- Core of an end stop for a robot's swinging arm, two per robot: 1,000 a year.
- Seat, in aluminium: Ø14 bore, 32 mm deep from the base's top, with an M8 thread 10 mm long through its floor.
- A polyurethane cap stretches over the part that stands out. The cap's bore is 13.5 mm wide and 16.5 mm deep, with a 10 mm hole in its top.
- The arm's flank strikes sideways, on average 12 mm above the base's top.
- Often: about 1,500 N, from the drive's peak torque.
- In a crash: 100 J at once. The seat bears an estimated 50 kN there, and must survive. The pin may be spoilt but must not break off.
- A technician changes it from above with hand tools.
- Dry workshop.

The pin is the piece to sacrifice, so it has to bend, below the load that hurts the seat. It is turned from 42CrMo4, tempered to 30 HRC for toughness and zinc plated.

At 13.9 mm it yields at 13.9³ / 6 × 850 MPa = 380 N m, or about 32 kN at the arm, against the seat's 50. The 100 J then lean it by 100 / 380 = 0.26 rad, 15°. The everyday 1,500 N gives only 18 N m.

The shank fills the 32 mm seat with 0.1 mm of play, so the bore takes the bending and the M8 stud only holds the pin down. A relief behind the thread lets the shoulder seat on the floor. A 5 mm hexagon socket in the top is reached through the cap's hole. How easily a bent pin unscrews must be tested.

The part in build123d (millimetres):

```python
"""Shoulder bumper pin."""

from collections import namedtuple
from build123d import *

PITCH = {3: 0.5, 4: 0.7, 5: 0.8, 6: 1.0, 8: 1.25}
LEAD_IN = 0.5
StopPin = namedtuple("StopPin", "d out sunk thread stud key socket")
PIN_PLAY, PIN_EDGE, KEY_PLAY, CHIP_ROOM = 0.1, 0.3, 0.1, 1.5
SHOULDER_PIN = StopPin(14, 16.5, 32, 8, 10.5, 5, 4)  # each end stop is a cap over such a pin
DOWN = (Align.CENTER, Align.CENTER, Align.MAX)
CENTRE = [(0, 0)]


def facing(z, up):
    """A face at height z, into which holes go upward or downward."""
    return Plane((0, 0, z), x_dir=(1, 0, 0), z_dir=(0, 0, -1 if up else 1))


def spots(face, points):
    """Places on a face; a face that looks down keeps the points' x and y."""
    flip = -1 if face.z_dir.Z < -0.5 else 1
    return Locations(*[face.location * Pos(x, flip * y) for x, y in points])


def sink(face, points, d, depth, lead=0.0):
    """Round holes into a face, with a lead-in if a part slides in."""
    with spots(face, points):
        Cylinder(d / 2, depth, align=DOWN, mode=Mode.SUBTRACT)
        if lead:
            Cone(d / 2, d / 2 + lead, lead, align=DOWN, mode=Mode.SUBTRACT)


def section(*outline):
    """A half section (radius, height) to revolve about z."""
    with BuildSketch(Plane.XZ) as s:
        Polygon(*outline, align=None)
    return s.sketch


def hexagon(z, across):
    with BuildSketch(Plane.XY.offset(z)) as s:
        RegularPolygon(across / 2, 6, major_radius=False)
    return s.sketch


def stop_pin_section(pin):
    """z = 0 is the shoulder that stands on the seat's floor. From the stud's tip: thread, relief, shank."""
    r, stud, pitch = (pin.d - PIN_PLAY) / 2, pin.thread / 2, PITCH[pin.thread]
    neck, top = stud - 0.7 * pitch, pin.sunk + pin.out
    return [(neck, -pin.stud), (stud, stud - neck - pin.stud), (stud, -2 * pitch), (neck, -2 * pitch), (neck, 0), (r - LEAD_IN, 0), (r, LEAD_IN), (r, top - PIN_EDGE), (r - PIN_EDGE, top)]


pin = SHOULDER_PIN

top = pin.sunk + pin.out
with BuildPart() as p:
    revolve(section((0, -pin.stud), *stop_pin_section(pin), (0, top)), Axis.Z)
    sink(facing(top, False), CENTRE, pin.key + KEY_PLAY, pin.socket + CHIP_ROOM)
    extrude(hexagon(top - pin.socket, pin.key), pin.socket, mode=Mode.SUBTRACT)

result = p.part
```
